Each arm of a sweeper's push handle ends in a hinge, and this piece joins arm and hinge pin. Datum: the hinge axis, with the arm lying level to the rear.

- Arm: box section 26 wide, 32 high, wall 1.5; its centre line is 12 above the axis and its end 28.5 behind it. Two M4 screws come down through its top, 37 and 50 behind the axis. An inner tube slides up to 64 behind.
- Hinge: an 8 mm pin in a bush, 10 outside and 24 long; fork cheeks about 28 apart, with a friction washer 1.2 thick on each side.
- Stop: raised 50 degrees, the piece must land on a rib in the fork. The rib's face is radial, from 17 to 29 ahead of the axis, on a level with it in the arm's own frame.
- Top flush with the arm, 28 above the axis.

A shove of 150 N per arm, 570 mm above the hinge, gives 86 N m on the stop. 6,000 a year.

86 N m on a stop only about 22 mm from the pin is 86 / 0.0225 = 3.8 kN, which calls for metal. At 6,000 a year a die pays, and the piece is cast in A380.

The head is 26 mm wide and fills the space up to the arm's top. Its underside, level with the axis, lands on the rib. The draft of 1 degree to either side leaves a ridge there, 0.2 mm proud at the middle, so it touches first under the 3.5 mm web, and the crest flattens a little. Even if the web alone carried the load, over the 11 mm of contact, that is 3,800 / (3.5 × 11) = 99 MPa, against a yield of about 160 MPa for A380.

Behind it a spigot goes into the arm and ends 60 mm from the axis, short of the inner tube. It fits the arm's height with 0.1 mm above and below, since that direction carries the bending. Pockets from both sides leave a 3.5 mm web between flanges, like a beam, and keep the walls even for casting. At the arm's end the stress is about 48 MPa.

Only the 10 mm bore is reamed and the two M4 holes tapped.

The part in CadQuery (millimetres):

```python
"""Knuckle. The hinge axis runs along x at y = 302, z = 419; the arm lies toward +y, and z points up."""

import cadquery as cq

TUBE_WALL = 1.5


def rect(u0, u1, v0, v1, radius, corners=None):
    """A rectangle with its corners, or the chosen ones, rounded."""
    return (
        cq.Sketch()
        .push([((u0 + u1) / 2, (v0 + v1) / 2)])
        .rect(u1 - u0, v1 - v0)
        .reset()
        .vertices(corners)
        .fillet(radius)
    )


DECK = 447
HINGE_Y = 302
HINGE_Z = 419
HANDLE_Z = 431
ARM_W = 26
ARM_H = 32
ARM_Y0 = 330.5
KNUCKLE_R, KNUCKLE_SCREWS = DECK - HINGE_Z, (339, 352)
BOW_Y0 = 366

top, low, half = DECK, HANDLE_Z - ARM_H / 2, ARM_W / 2
screws = [(0, y) for y in KNUCKLE_SCREWS]

# one side of the knuckle: head, arm, spigot and hinge eye, narrowing outward
head = (
    cq.Workplane("YZ")
    .moveTo(HINGE_Y - KNUCKLE_R, HINGE_Z)
    .lineTo(HINGE_Y + 14, HINGE_Z)
    .lineTo(HINGE_Y + 14, top)
    .lineTo(HINGE_Y - 1, top)
    .tangentArcPoint((HINGE_Y - KNUCKLE_R, HINGE_Z + 1), relative=False)
    .close()
    .extrude(half, taper=1)
)
arm = (
    cq.Workplane("YZ")
    .center((HINGE_Y + ARM_Y0) / 2, (low + top) / 2)
    .rect(ARM_Y0 - HINGE_Y, top - low)
    .extrude(half, taper=1)
)
spigot = (
    cq.Workplane("YZ")
    .placeSketch(rect(ARM_Y0 - 3, BOW_Y0 - 4, low + TUBE_WALL + 0.1, top - TUBE_WALL - 0.1, 2))
    .extrude(half - TUBE_WALL - 0.8, taper=1)
)
eye = cq.Workplane("YZ").add(
    cq.Solid.makeCone(
        9,
        9 - half * 0.026185921569186928,  # 1.5 degrees of draft
        half,
        cq.Vector(0, HINGE_Y, HINGE_Z),
        cq.Vector(1, 0, 0),
    )
)

# pockets from the outer face in to the middle web, leaving the eye and the screw bosses
outer = cq.Workplane("YZ", origin=(half, 0, 0))
depth = half - 1.75
nose = (
    cq.Sketch()
    .polygon([(278.5, 423), (306, 423), (306, 443.5), (280, 443.5), (278.5, 423)])
    .vertices(cq.selectors.NearestToPointSelector((278.5, 423, 0)))
    .fillet(1.5)
    .reset()
    .vertices(cq.selectors.NearestToPointSelector((280, 443.5, 0)))
    .fillet(20)
)
head_pocket = (
    outer.placeSketch(nose)
    .extrude(-depth, taper=3)
    .union(outer.placeSketch(rect(HINGE_Y, 328, 418.5, 443.5, 2, ">X")).extrude(-depth, taper=3))
    .cut(eye)
)
bosses = cq.Workplane("XY", origin=(0, 0, low)).pushPoints(screws).circle(3.3).extrude(top - low)
spigot_pocket = (
    outer.placeSketch(rect(ARM_Y0 + 1, BOW_Y0 - 7, low + 4.5, top - 4.5, 2))
    .extrude(-depth, taper=3)
    .cut(bosses)
)

knuckle = (
    head.union(arm)
    .union(spigot)
    .union(eye)
    .cut(head_pocket)
    .cut(spigot_pocket)
    .mirror("YZ", union=True)
)

# hinge bore and stepped screw holes
deck = cq.Workplane("XY", origin=(0, 0, top))
knuckle = (
    knuckle.cut(cq.Workplane("YZ").center(HINGE_Y, HINGE_Z).circle(5).extrude(half, both=True))
    .cut(deck.pushPoints(screws).circle(2).extrude(-13.5))
    .cut(deck.pushPoints(screws).circle(1.65).extrude(-16))
)

result = knuckle
```
